Service engineers check a welding robot's zero pose with a small spirit level. We need the seat on which the level stands. Each robot has three, on different castings, so 900 a year.

Every seat lies on a flat machined face. The tightest of them offers 79 × 18 mm. It is the floor of a groove in the forearm's side, 18 mm wide, 1.6 mm deep and open at both ends. In the zero pose it faces sideways, so the forearm is rolled by 90° before the level is set on it. Measured from the middle of the face, there are two M3 threads, 6 mm deep, at 31 mm to either side along its length. They take button-head screws with 5.7 mm heads.

The level's foot is 50 mm long and must stand flat between the screw heads. The castings are painted all round the seat, and welding spatter and grinding dust settle there. Beyond the level's weight there is no load.

The level needs a flat, bare surface that stays clean without paint, because a paint film would tilt it. I cut the plate by laser from 2 mm stainless 304, which needs no coating and keeps the sheet's own flatness.

It measures 76 × 16 mm, so it lies 1 mm inside the narrowest face on each long side and 1.5 mm at each end. The corners are rounded to 2 mm.

Two 3.4 mm holes stand 62 mm apart, over the threads. Between the 5.7 mm heads that leaves 62 − 5.7 = 56 mm, enough for the 50 mm foot. The holes are plain, because the screws' button heads bear flat on the sheet.

The forearm sets the thickness. The top of a 1.5 mm sheet would lie 1.6 − 1.5 = 0.1 mm below the groove's painted edges, and a level's foot wider than 18 mm would stand on the paint. At 2 mm the top stands 2 − 1.6 = 0.4 mm above those edges.

The part in FreeCAD (millimetres):

```python
"""Zero plate."""

import FreeCAD as App
import Part
from FreeCAD import Vector

CLEARANCE = {3: 3.4, 4: 4.5, 5: 5.5, 6: 6.6, 8: 9, 10: 11, 12: 13.5}
ZERO_PLATE, ZERO_HOLES = (76, 16, 2), [(-31, 0), (31, 0)]  # stainless seats for the spirit level that checks the zero pose

length, width, thickness = ZERO_PLATE

plate = Part.makeBox(length, width, thickness, Vector(-length / 2, -width / 2, 0))
corners = [
    e for e in plate.Edges
    if e.BoundBox.ZLength > thickness / 2
]
plate = plate.makeFillet(2, corners)

for x, y in ZERO_HOLES:
    plate = plate.cut(Part.makeCylinder(CLEARANCE[3] / 2, thickness + 2, Vector(x, y, -1)))

result = plate
Part.show(result)
```
